Liquid vessel for a spraying drone: 30 litres, lowered into an open frame. Datum: rails' top, centreline, front of the rear crossmember; x left, y forward.

- Rails: 25 mm wide, 258.6 mm between inner faces; they carry the weight. Front beam at y 366.
- Battery at y −19, up to 36 above the rails.
- M5 fixing points. Crossmember: x ±44, 15 and 35 down. Pumps, front wall: x ±16 and ±68, 117 and 181 down. Underneath: x 15 and −35 at y 110; x 30 and 86 at y 202.
- Weld-in necks. Filler, 97 mm spigot: x 102, y 129, 123 up, leaning 12° outward. Vent, 41 mm: x −76, y 167, 123 up. Outlet, 41 mm: x 0, y 277, 289 down.
- Drains fully; lifted by hand.
- 880 N in a hard landing; sun, crop chemicals.
- 500 a year.

A hollow, closed shape at 500 a year suits rotational moulding, whose tool is cheap. HDPE resists the chemicals and accepts welded necks; it must be a grade stabilised against sunlight, as plain HDPE turns brittle outdoors. The wall is 3 mm.

The lower part is 251 mm wide and passes between the rails with about 4 mm each side. Above them the tank widens to 344 mm, and this shoulder rests on the rails' full width, except along the hand recesses. Roughly 23 litres lie below the rails' top and 12 above, so 30 litres leave air space.

The floor falls 20 mm toward the front, and the outlet's flat lies lower still. A few millilitres stay ahead of the outlet until the nose is lifted. The sides have 0.6° to 1° of draft, and the mould parts at the shoulder.

Sixteen blind sockets, 6.4 mm wide and 12.5 mm deep, take heat-set M5 nuts. Plastic closes each one behind, so no fixing can leak. The twelve in the front and rear walls lie across the mould's draw, so their pins are pulled out before it opens. A recess about 110 mm long under each side of the shoulder takes a hand. It narrows upward by 12° a side to leave the mould, so it is 30 mm deep at the rails' top and 25 at its roof, 26 mm above the rail. A recess that stayed clear of the rail would be only 7 mm deep at the roof, too shallow to lift by. This one, with its rounded lip, takes about two thirds of the rail's width from the shoulder, which still carries the weight on either side of it. Flat pads carry the three necks.

The part in CadQuery (millimetres):

```python
"""Tank. z = 0 is the ground, 432.4 below the rails' top; y points backward, and the front of the rear crossmember is at y = 96.7."""

import cadquery as cq
from math import radians, tan

ARM_Z = 407
BOX_H = 50.8
FRAME_TOP = ARM_Z + BOX_H / 2
TANK_SCREWS = [(x, z) for x in (44, -44) for z in (10, -10)]
TANK_WALL, TANK_DRAFT, TANK_EDGE = 3, 1, 10
SHOULDER_PLAN = [(110, -276), (172, -165), (172, 112)]  # half outlines, front to rear
WELL_PLAN = [(94, -262), (126, -212), (126, 96)]
TANK_TOP, TANK_CREST, TANK_BROW, TANK_CHIN = 552, -130, (-244, 532), 486
TANK_CROWN = [(70, -90, 552), (150, -100, 538), (150, 100, 546)]
TANK_BAND = [(172, -165, 516), (172, 112, 524), (148, 112, 546)]  # the chamfer along the top
TANK_CORNER = [(172, -165, 516), (110, -276, 500), (146, -165, 540)]
WELL_FLOOR, WELL_EDGE = (144, 164), 16  # front, rear
GRIP_Y, GRIP_LENGTH, GRIP_HIGH, GRIP_DEEP = -35, 120, 26, 28  # so deep at half its height; the roof reaches 25 in, over the rail
TANK_SEAM = FRAME_TOP + GRIP_HIGH + 1
FILLER_AT, FILLER_TILT, FILLER_NECK = (105, -32, 571), 12, 110
VENT_AT, SMALL_NECK = (-76, -70, 571), 54
OUTLET_AT = (0, -180, 127)
NECK_H = 16
NECK_SPIGOT = 13
PAD_RIM, PAD_DEEP, PAD_DRAFT = 5, 30, 15
PUMP_Z = 283
PUMP_SCREWS = [(x, z) for x in (16, 68) for z in (-32, 32)]
FILTER_AT, FILTER_SCREWS, METER_AT, METER_SCREWS = (-10, -20), [(25, -7), (-25, -7)], (58, -105), [(28, 0), (-28, 0)]  # under the tank


def both_sides(half):
    """A closed outline from its half at +x."""
    return [*half, *((-x, y) for x, y in reversed(half))]


def tapered(points, z, height, draft):
    """A block on an outline at z that narrows upward, or downward if the height is negative."""
    block = cq.Workplane("XY").polyline(points).close().extrude(abs(height), taper=draft)
    if height < 0:
        block = block.mirror("XY")
    return block.translate((0, 0, z))


def cut_beyond(body, at, normal):
    """Takes off what lies beyond a plane."""
    return body.cut(cq.Workplane(cq.Plane(at, None, normal)).rect(2000, 2000).extrude(1000))


def trim(body, a, b, c):
    """Takes off what lies above the plane through three points."""
    normal = (cq.Vector(b) - cq.Vector(a)).cross(cq.Vector(c) - cq.Vector(a))
    return cut_beyond(body, a, normal if normal.z > 0 else normal * -1)


def softened(body, radius, inset=0):
    """A faceted body with all its edges rounded, or the face that lies so far inside it."""
    walls = body.solids().val().shell([], -radius, kind="intersection")
    core = cq.Solid.makeSolid(min(walls.Shells(), key=lambda s: s.Area())).clean()
    walls = core.shell([], radius - inset, kind="arc")
    return cq.Workplane(obj=cq.Solid.makeSolid(max(walls.Shells(), key=lambda s: s.Area())))


def blended(body, tool, radius, cut=False):
    """Joins a tool to a body, or cuts it out, and fillets the edges where their faces meet."""
    skins = [cq.Compound.makeCompound([s for v in w.vals() for s in v.Shells()]) for w in (tool, body)]

    def is_seam(edge):
        middle = cq.Vertex.makeVertex(*edge.positionAt(0.5).toTuple())
        return all(skin.distance(middle) < 1e-3 for skin in skins)

    joined = body.cut(tool) if cut else body.union(tool)
    return joined.edges().filter(is_seam).fillet(radius)


FILLER = cq.Location(FILLER_AT, (0, 1, 0), FILLER_TILT)
VENT = cq.Location(VENT_AT)
OUTLET = cq.Location(OUTLET_AT, (1, 0, 0), 180)
NECKS = [(VENT, SMALL_NECK), (OUTLET, SMALL_NECK), (FILLER, FILLER_NECK)]
MOUTHS = [(place * cq.Location((0, 0, -NECK_H)), d - NECK_SPIGOT) for place, d in NECKS]
WELL_TOP, WELL_DRAFT = FRAME_TOP + 2 * WELL_EDGE, 0.6


def well_wall(z, end):
    """A frame on the front (end -1) or rear wall of the tank's lower part; its z points out of the wall."""
    y = WELL_PLAN[0 if end < 0 else -1][1] - end * (WELL_TOP - z) * tan(radians(WELL_DRAFT))
    return cq.Location(cq.Plane((0, y, z), (-end, 0, 0), (0, end, -tan(radians(WELL_DRAFT)))))


def well_floor(x, y):
    """A frame on the tank's floor; its z points down out of it, and its y forward."""
    slope = (WELL_FLOOR[1] - WELL_FLOOR[0]) / (WELL_PLAN[-1][1] - WELL_PLAN[0][1])
    return cq.Location(cq.Plane((x, y, WELL_FLOOR[0] + slope * (y - WELL_PLAN[0][1])), (1, 0, 0), (0, slope, -1)))


def spots(frame, points):
    """Frames at points in a frame's xy plane."""
    return [frame * cq.Location((x, y, 0)) for x, y in points]


FILTER, METER = well_floor(*FILTER_AT), well_floor(*METER_AT)
FLOOR_NUTS = [*spots(FILTER, FILTER_SCREWS), *spots(METER, METER_SCREWS)]
PUMP_WALL, REAR_WALL = well_wall(PUMP_Z, -1), well_wall(ARM_Z, 1)
PUMPS = [PUMP_WALL, PUMP_WALL * cq.Location((0, 0, 0), (0, 0, 1), 180)]  # left, right; x points along the pump to its head
REAR_NUTS = spots(REAR_WALL, TANK_SCREWS)
TANK_NUTS = [*(nut for pump in PUMPS for nut in spots(pump, PUMP_SCREWS)), *REAR_NUTS, *FLOOR_NUTS]
INSERT_D = 6.4
INSERT_HOLE = 12.5


def insert_sockets(grown=0):
    """The sockets behind the tank's face, or the plastic that covers them."""
    socket = (
        cq.Workplane("XY")
        .circle(INSERT_D / 2 + grown)
        .extrude(-INSERT_HOLE - grown)
        .faces("<Z")
        .edges()
        .fillet(1 + grown)
        .val()
    )
    return cq.Workplane("XY").newObject([socket.moved(nut) for nut in TANK_NUTS])


def grip_block():
    """The room of a hand under the tank's shoulder."""
    x, foot = SHOULDER_PLAN[1][0] - GRIP_DEEP, FRAME_TOP - 15
    corners = [(x - 6, GRIP_Y - GRIP_LENGTH / 2), (x + 50, GRIP_Y - GRIP_LENGTH / 2), (x + 50, GRIP_Y + GRIP_LENGTH / 2), (x - 6, GRIP_Y + GRIP_LENGTH / 2)]
    return tapered(corners, foot, FRAME_TOP + GRIP_HIGH - foot, 12)


def neck_pad(d, inset):
    """A flat for a neck, with draft even where it leans."""
    top, foot = d / 2 + PAD_RIM, -NECK_H - PAD_DEEP
    cone = cq.Solid.makeCone(
        top + PAD_DEEP * tan(radians(PAD_DRAFT)) - 1.03 * inset,
        top - 0.8 * inset,
        PAD_DEEP - inset,
        cq.Vector(0, 0, foot),
        cq.Vector(0, 0, 1),
    )
    return cq.Workplane(obj=cone).faces(">Z").edges().fillet(5 - inset)


def tank_skin(inset=0):
    front, rear = WELL_PLAN[0][1], WELL_PLAN[-1][1]
    widest = both_sides(SHOULDER_PLAN)
    head = tapered(widest, TANK_SEAM, TANK_TOP - TANK_SEAM, TANK_DRAFT).union(
        tapered(widest, TANK_SEAM, FRAME_TOP - TANK_SEAM, TANK_DRAFT)
    )
    head = trim(head, (0, TANK_CREST, TANK_TOP), (1, TANK_CREST, TANK_TOP), (0, *TANK_BROW))
    head = trim(head, (0, SHOULDER_PLAN[0][1], TANK_CHIN), (1, SHOULDER_PLAN[0][1], TANK_CHIN), (0, *TANK_BROW))
    for facet in (TANK_CROWN, TANK_BAND, TANK_CORNER):
        for s in (1, -1):
            head = trim(head, *((s * x, y, z) for x, y, z in facet))

    well = tapered(both_sides(WELL_PLAN), WELL_TOP, -FRAME_TOP, WELL_DRAFT)
    well = cut_beyond(well, (0, front, WELL_FLOOR[0]), (0, WELL_FLOOR[1] - WELL_FLOOR[0], front - rear))

    skin = blended(softened(head, TANK_EDGE, inset), softened(well, WELL_EDGE, inset), 3.2 + inset)
    grips = softened(grip_block(), 6, -inset).mirror("YZ", union=True)
    skin = blended(skin, grips, 4.5 - inset, cut=True)
    for place, d in NECKS:
        pad = cq.Workplane(obj=neck_pad(d, inset).val().moved(place))
        skin = blended(skin, pad, 3 + inset)
    return skin


def tank_shell():
    """The tank as it leaves the mould, with its mouths still closed."""
    room = blended(tank_skin(TANK_WALL), insert_sockets(TANK_WALL), 2, cut=True)
    return tank_skin().cut(room).cut(insert_sockets())


result = tank_shell()
for place, d in MOUTHS:
    mouth = cq.Workplane("XY").circle(d / 2).extrude(-TANK_WALL - 1)
    result = result.cut(cq.Workplane(obj=mouth.val().moved(place)))
```
